Every screw on the outside of our boat's hull needs a strong, watertight anchorage. The hull is polyethylene, only 5 mm thick. Design the piece that sits in the wall and takes the thread.

The hull offers a round hole of 18 mm, countersunk at 90° to 24 mm on the outside. The piece must end flush with the outer face, because handles, legs and gaskets lie over it. It receives a bought self-tapping insert, M6 inside, 10 mm outside, 14 mm long, which wants a hole of 8.8 mm.

Water must not get in, even with the screw out. Load: a 51 kg boat lifted by two of its four handles pulls 125 N on each screw; allow 250 N straight outwards for a snatch. There are 47 in a boat, so 2,820 a year.

A joint that can't leak is a weld, and polyethylene welds only to its own kind. So the boss is HDPE, turned from rod and spun into the hole until it melts in.

The body is 17.9 mm, which turns freely in the 18 mm hole. A 45° cone under the head meets the countersink and makes the weld. Its area is about 250 mm², so 250 N gives 1 MPa, far below the plastic's strength. About 0.5 mm has to melt for a sound weld, so the cone meets the countersink while the flat face still stands 0.5 mm proud of the hull, and the weld brings it flush. With a straight rim of only 0.3 mm the face would end 0.5 mm too deep, so the rim is 0.8 mm high; the bead that the weld squeezes out is trimmed level.

The insert's hole is blind: 8.8 mm wide and 15 mm deep, 1 mm more than the insert. With the drill's point it ends 17.6 mm down. The boss is 22.5 mm long, so 4.9 mm of solid floor keeps the water out. A 0.4 mm lead-in starts the insert straight, and a small chamfer on the tail finds the hole.

The part in build123d (millimetres):

```python
"""Insert boss."""

import functools
from build123d import *

CUT = Mode.SUBTRACT
INSERT_HOLE, INSERT_DEPTH = 8.8, 15  # blind, so that no screw pierces the skin
INSERT_BOSS_D, INSERT_BOSS_L, INSERT_BOSS_SEAT, INSERT_BOSS_LAND = 18, 22.5, 24, 0.3
INSERT_BOSS_MELT = 0.5  # the head stands this proud until the weld has melted it flush


def half(*points):
    """The half section, (radius, z), of something round."""
    with BuildSketch(Plane.XZ) as sketch:
        Polygon(*points, align=None)
    return sketch.sketch


INSERT_BOSS_R = INSERT_BOSS_D / 2 - 0.05  # its body spins freely in the hole
INSERT_BOSS = [(INSERT_BOSS_R - 0.5, -INSERT_BOSS_L), (INSERT_BOSS_R, 0.5 - INSERT_BOSS_L), (INSERT_BOSS_R, INSERT_BOSS_R - INSERT_BOSS_SEAT / 2 - INSERT_BOSS_MELT),
               (INSERT_BOSS_SEAT / 2 - INSERT_BOSS_LAND, -INSERT_BOSS_LAND - INSERT_BOSS_MELT), (INSERT_BOSS_SEAT / 2 - INSERT_BOSS_LAND, 0)]
INSERT_LEAD_IN = 0.4


@functools.cache
def make_insert_boss():
    """A blind plug of the hull's own polyethylene; the cone under its head welds into the skin's countersink."""
    r = INSERT_HOLE / 2
    with BuildPart() as part:
        revolve(half((0, -INSERT_BOSS_L), *INSERT_BOSS, (0, 0)), Axis.Z)
        revolve(half((0, 0), (r + INSERT_LEAD_IN, 0), (r, -INSERT_LEAD_IN), (r, -INSERT_DEPTH), (0, -INSERT_DEPTH - 0.6 * r)), Axis.Z, mode=CUT)
    return part.part


result = make_insert_boss()
```
